- Purpose: shows an oval line of light on a toy robot's chest, fed by lamps on the circuit board behind it.
- Datum: the board's front face, and the oval's centre; mm, forward and up positive.
- Chest shell: oval opening 23.2 x 36.2, upright, with a flat seat facing back at 7.6. The outer skin lies at about 10.3.
- Oval cover inside the light line: 16.8 x 29.8, its back at 7.6 and its face at 10.6. It needs a base to be glued to. It has its own holes for key and sound. What is left of its gate, at the back of its lower end, needs 0.5 of room.
- Microphone in a rubber sleeve: 7 across, 3 long, 4.1 up, its face at 6.4. It must be held and hear through the front.
- Push key: 6 across, 8 down, with a flange 8 across from 5 to 6. It moves 0.25 and must not fall out forward.
- The board is screwed to the chest after this piece goes in from behind.
- Children press on it. Indoor use.
- 100,000 a year.

The piece has to carry light and also hold cover, key and microphone. Polycarbonate is clear and takes a child's knocks; injection moulding forms all of it in one shot.

A web 1.2 mm thick, 25.4 x 38.4 mm, lies behind the chest's seat and overlaps the opening by 1.1 mm all round. From it a band 3 mm wide rises through the opening to 11.2 mm, 0.9 mm proud of the skin, with eased edges.

Four legs, 6.4 mm long and 2.4 mm across at their tips, stand on the board. Once the board is screwed down they keep the web at its seat, so the ring needs no screws. Legs and web together are 7.6 mm, just the room there is: nothing is squeezed, and moulding tolerance can leave a little play.

Inside the band the web is the cover's base, to which it is glued. A pocket 4 mm wide in the band's foot, open to the back, clears what is left of the cover's gate. A 6.4 mm hole lets the key through and stops its flange, with 0.4 mm of play. A cup with a 6.75 mm bore squeezes the microphone's sleeve by 0.25 mm, over a 1.6 mm sound hole.

The part in CadQuery (millimetres):

```python
"""Chest ring. A light guide: four legs stand on the main board and hold it against the chest.
Forward is -y and up is +z: the board's front face lies at y = -19, and the oval's centre at x = 0, z = 206.5."""

from math import radians, tan
import cadquery as cq

WALL = 1.6
DRAFT = 1.0
PIN_DRAFT = 0.6
SHUT_OFF = 3
PLAY, SNUG = 0.2, 0.1  # each side of a running fit; of a piece that is trapped
FAR = 40
RING_Z, RING_W, RING_H = 206.5, 23, 36
RING_BAND, RING_TOP = 3, 30.2
RING_SEAT, RING_WEB = 26.6, 1.2
RING_LEGS = ((-9, -11.5), (9, -11.5), (-9, 11.5), (9, 11.5))
MIC_Z, MIC_D, MIC_H, MIC_GRIP = 210.6, 7, 3, 0.25  # the capsule in its rubber sleeve
ROUND_KEY_Z, ROUND_KEY_D = 198.5, 6
KEY_BACK = 24
SWITCH = (6, 3.5, 5)  # side, height of the body, height over the plunger
MAIN_DEPTH = KEY_BACK - SWITCH[2]
GATE_POCKET = (4, 1.4)
SEAT_GATE = (RING_Z - RING_H / 2 + RING_BAND + SNUG, RING_SEAT, 0.7)


def across(depth, z=RING_Z):
    """A workplane that faces forward, at a depth in front of y = 0."""
    return cq.Workplane("XZ", origin=(0, -depth, z))


def gate_pocket():
    """In the wall of the seat, facing its gate. It is open to the inside only."""
    (z, depth, reach), (width, size) = SEAT_GATE, GATE_POCKET
    root, tip = depth - 3 * WALL, depth + size
    spread = 2 * (tip - root) * tan(radians(SHUT_OFF))
    return across(root, z).rect(width + spread, 2 * reach + spread).extrude(tip - root, taper=SHUT_OFF)


def chest_oval(by):
    """Length, width and angle of the oval's slot, moved inward."""
    return RING_H - 2 * by, RING_W - 2 * by, 90


back = RING_SEAT - RING_WEB
band = (
    across(RING_SEAT - 0.5).slot2D(*chest_oval(0))
    .workplane(offset=RING_TOP - 0.8 - (RING_SEAT - 0.5)).slot2D(*chest_oval(0.06))
    .workplane(offset=0.8).slot2D(*chest_oval(0.9))
    .loft(ruled=True)
)
opening = (
    across(RING_SEAT).slot2D(*chest_oval(RING_BAND))
    .workplane(offset=RING_TOP - 0.8 - RING_SEAT).slot2D(*chest_oval(RING_BAND - 0.06))
    .workplane(offset=0.9).slot2D(*chest_oval(RING_BAND - 1))
    .loft(ruled=True)
)
band = band.cut(opening)

legs = across(MAIN_DEPTH).pushPoints(RING_LEGS).circle(2.4 / 2).extrude(back + 0.5 - MAIN_DEPTH, taper=-PIN_DRAFT)
mic_holder = (
    across(back - MIC_H + 0.5, MIC_Z).circle((MIC_D + 2.4) / 2).extrude(MIC_H, taper=-PIN_DRAFT)
    .faces(">Y").workplane().hole(MIC_D - MIC_GRIP)
    .faces(">Y").edges(cq.selectors.RadiusNthSelector(0)).chamfer(0.5)
)
mic_hole = across(back - 1, MIC_Z).circle(1.6 / 2).extrude(FAR - back + 1)
key_hole = across(back - 1, ROUND_KEY_Z).circle(ROUND_KEY_D / 2 + PLAY).extrude(FAR - back + 1)

ring = (
    across(back).slot2D(*chest_oval(-1.2)).extrude(RING_WEB, taper=DRAFT)
    .union(band)
    .union(legs)
    .union(mic_holder)
    .cut(mic_hole)
    .cut(key_hole)
    .cut(gate_pocket())
)

result = ring
```
